Two upright beams join a quadcopter's arms, and each also reaches down to the landing skids. With x from the craft's centre and heights from the ground, each arm has a lower deck with its top face at 78 mm, a 5.94 mm slot at x = ±63 and a 3.2 mm screw hole at x = ±71.5, and a 2 mm upper deck with its underside at 93 mm, which has an 11.94 mm slot at x = ±65 and a 3 mm wide notch in its outer edge, with its floor at x = ±87; wall ends push up at 84 mm height between x = 80 and 86; an inner wall has an 8 mm upright tab at x = ±60, height 85.5 mm. A 2 mm bay deck enters with 10 mm tongues at x = 0 and ±33, height 85 mm, and 2 mm skid plates cross at x = ±60, with a seat at 22 mm and a captive M3 nut at 30 mm. Each end takes 6 N of thrust upward at x = ±88.4, and a landing brings 12 N; a camera at 50 mm height looks out between the legs. We need 1,000 a year.

One flat plate can be beam, hook and leg at once, so everything is cut in a single outline from 2 mm PA6 sheet on the router.

Tabs press into the decks, and slots take the bay deck and inner walls. At each end a rigid hook closes over the upper deck, while a notch with its roof at 84 mm sits on the wall ends and takes the thrust.

A screw from below holds each lower deck. Its nut sits in a T-slot at x = ±71.5, 9.5 mm deep, which leaves 4.5 mm of plate under the tab's relief. Thrust gives 6 × (88.4 − 71.5) = 101 N mm there, and 101 / (2 × 4.5² / 6) = 15 MPa. Moist PA6 yields at about 40 MPa.

The legs end in forks 8 mm deep that straddle the skid plates and stand on their seats, with a screw hole at 30 mm. Between the legs an arch rises to 73 mm to free the camera's view.

CAD program (CadQuery, mm):

```python
"""Side plate. The beam from arm to arm, with a hook over each upper deck and a forked leg down to each cross plate; y is the height above the floor."""

import math
import cadquery as cq

T = 2  # black nylon sheet. Stock runs up to 0.26 over: it is sorted into lots, and each lot is cut with its thickest reading here
PLAY = 0.05  # slot over the lot's thickest sheet
GRIP = 0.06  # tab over its slot's length: a thumb press between two cut sizes, whatever the sheet's thickness
RELIEF = 0.85  # radius of the reliefs in a slot's corners
NOTCH = (1.8, 1)  # relief on each side of a tab's root
LEAD_IN, MOUTH = 0.4, 0.3  # on a tab's corners, and the chamfer round a slot's mouth
SHORT_TAB, TAB, LONG_TAB = 8, 10, 12
M3_HOLE = 3.2
NUT_SEAT, NUT_POCKET, SCREW_SLOT = 3, 4.8, 9.5  # T-slot for an M3 flange nut and an M3 x 10 screw
TILT_Z = 50  # height of the camera's tilt axis
LOWER_Z = TILT_Z + 26  # underside of the lower deck; leaves room for the camera to tilt
ARM_GAP = 15
WEB_Z = LOWER_Z + T
UPPER_Z = WEB_Z + ARM_GAP
WEB_MID = WEB_Z + ARM_GAP / 2
BAY_Z = UPPER_Z - 9
WEB_NOSE = (3.2, 6)  # the outermost wall end's reach into this plate, and the height of the wall ends above the lower deck
SIDE_END = 91
HOOK_W, HOOK_H = 3, 2.5  # the rigid hook at each end: its post's width, and its head's height
HOOK_TIP = 85
SIDE_TAB_X = 65
SIDE_TAB_H = 3  # meets its slot before the deck lies level
SIDE_DIP = [(43, UPPER_Z - 1.5, 6), (47, UPPER_Z, 6)]  # of the top edge across the bay
NOSE_NOTCH = (79, 86.3)  # takes the wall ends
ROOT_SCREW_X, ROOT_TAB_X, ROOT_TAB = 71.5, 63, 6  # for the lower deck
LEG_ROOT, LEG_DROP = 49.5, 5  # the leg passes inside the lower deck's edge
FOOT_Z, FOOT_W, FOOT_SCREW_Z, FORK_MOUTH = 14, 11, 30, 2
ARCH = [(43, 53, 60), (28, 73, 14)]  # leaves the camera's view free
LEG_WINDOWS = [[(35, 72, 1.5), (45.5, 57.5, 1.5), (50, 57.5, 1.5), (45, 72, 1.5)]]
WIRE_WINDOW, WIRE_WINDOW_X = (8, 6), 45
LUG_X = 33
CROSS_X = 60
KNEE_Z = 22
NUTS = {2: (4, 1.6, 0.6), 3: (5.5, 2.4, 1.6)}  # by thread: across flats, height, and a locknut's collar
FLANGE_D = 8
SIDES = (1, -1)


def flipped(corners, sx=1, sy=1):
    return [(sx * x, sy * y, r) for x, y, r in corners]


def both_x(half):
    """The half outline and its mirror image in x."""
    return half + [c for c in flipped(half, sx=-1)[::-1] if c[0]]


def tab_up(x, y, length, height, tip=LEAD_IN):
    """The corners of a tab and its two reliefs on a level edge, toward +x."""
    root = y - math.copysign(NOTCH[1], height)
    half = [(length / 2, y + height, tip), (length / 2, root, RELIEF), (length / 2 + NOTCH[0], root, RELIEF), (length / 2 + NOTCH[0], y, 0)]
    return [(x + u, v, r) for u, v, r in flipped(half, sx=-1)[::-1] + half]


def profile(corners):
    """A closed outline through the corners, each rounded by its radius."""
    points = [cq.Vector(x, y, 0) for x, y, _ in corners]
    outline = cq.Workplane("XY")
    for i, (*_, r) in enumerate(corners):
        corner = points[i]
        back = (points[i - 1] - corner).normalized()
        ahead = (points[(i + 1) % len(points)] - corner).normalized()
        angle = back.getAngle(ahead) / 2
        reach = r / math.tan(angle)
        start = corner + back * reach
        outline = outline.lineTo(start.x, start.y) if i else outline.moveTo(start.x, start.y)
        if r:
            middle = corner + (back + ahead).normalized() * (r / math.sin(angle) - r)
            end = corner + ahead * reach
            outline = outline.threePointArc((middle.x, middle.y), (end.x, end.y))
    return outline.close()


def slot(length):
    """The slot for a tab, along x. Its reliefs go sideways, and leave both end walls whole."""
    reliefs = (
        cq.Workplane("XY")
        .rarray(length - 2 * RELIEF, 1, 2, 1)
        .slot2D(T + PLAY + 2 * RELIEF, 2 * RELIEF, 90)
        .extrude(T)
    )
    return cq.Workplane("XY").rect(length, T + PLAY).extrude(T).union(reliefs)


def mortise(tab):
    """What is cut from a plate for a tab that is pressed in from its top face: the slot and its chamfer."""
    mouth = (
        cq.Workplane("XY", origin=(0, 0, T))
        .slot2D(tab - GRIP + 2 * MOUTH, T + PLAY + 2 * MOUTH)
        .extrude(-2 * MOUTH, taper=45)
    )
    return slot(tab - GRIP).union(mouth)


def t_slot():
    """From an edge at y = 0 toward +y: the screw's way, the flange's seat, and a pocket that grips the nut across its flats."""
    seat = cq.Workplane("XY").center(0, NUT_SEAT + NOTCH[0] / 2).slot2D(FLANGE_D + NOTCH[0], NOTCH[0]).extrude(T)
    pocket = (
        cq.Workplane("XY")
        .center(0, NUT_SEAT + NUT_POCKET / 2)
        .rect(NUTS[3][0] - GRIP, NUT_POCKET)
        .extrude(T)
        .edges("|Z")
        .fillet(RELIEF)
    )
    return cq.Workplane("XY").slot2D(2 * SCREW_SLOT, M3_HOLE, 90).extrude(T).union(seat).union(pocket)


post, catch, dip, foot = SIDE_END - HOOK_W, UPPER_Z + T, UPPER_Z - NOTCH[1], CROSS_X + FOOT_W / 2
hook = [(HOOK_TIP - NOTCH[1], UPPER_Z, 0), (HOOK_TIP - NOTCH[1], dip, RELIEF), (post, dip, RELIEF), (post, catch, RELIEF),
        (HOOK_TIP, catch, LEAD_IN), (HOOK_TIP, catch + HOOK_H, 1), (SIDE_END, catch + HOOK_H, 1)]
roof = WEB_Z + WEB_NOSE[1]
notch = [(NOSE_NOTCH[1], WEB_Z, 1), (NOSE_NOTCH[1], roof, RELIEF), (NOSE_NOTCH[0], roof, RELIEF), (NOSE_NOTCH[0], WEB_Z, LEAD_IN)]
fork = [(foot, FOOT_Z, 2), (CROSS_X + FORK_MOUTH, FOOT_Z, 1), (CROSS_X, FOOT_Z + 2 * FORK_MOUTH, 0), (CROSS_X - FORK_MOUTH, FOOT_Z, 1), (foot - FOOT_W, FOOT_Z, 2)]
half = [*SIDE_DIP, *tab_up(SIDE_TAB_X, UPPER_Z, LONG_TAB, SIDE_TAB_H, 1), *hook, (SIDE_END, WEB_Z, 1), *notch, *tab_up(ROOT_TAB_X, WEB_Z, ROOT_TAB, -T)[::-1],
        (LEG_ROOT, WEB_Z, 1), (LEG_ROOT, LOWER_Z - LEG_DROP, 6), (foot, FOOT_SCREW_Z, 20), *fork, (foot - FOOT_W, FOOT_SCREW_Z, 20), *ARCH]

plate = (
    profile(both_x(half))
    .extrude(T)
    .pushPoints([(s * WIRE_WINDOW_X, WEB_MID) for s in SIDES])
    .slot2D(*WIRE_WINDOW)
    .cutBlind(T)
    .pushPoints([(s * CROSS_X, FOOT_SCREW_Z) for s in SIDES])
    .circle(M3_HOLE / 2)
    .cutBlind(T)
)
upright = ((0, 0, 0), (0, 0, 1), 90)
for s in SIDES:
    plate = plate.cut(slot(2 * (KNEE_Z - FOOT_Z)).rotate(*upright).translate((s * CROSS_X, FOOT_Z, 0)))
    plate = plate.cut(t_slot().translate((s * ROOT_SCREW_X, WEB_Z, 0)))
    for window in LEG_WINDOWS:
        plate = plate.cut(profile(flipped(window, sx=s)).extrude(T))
    plate = plate.cut(mortise(SHORT_TAB).rotate(*upright).translate((s * CROSS_X, WEB_MID, 0)))
for x in (-LUG_X, 0, LUG_X):
    plate = plate.cut(mortise(TAB).translate((x, BAY_Z + T / 2, 0)))

result = plate
```
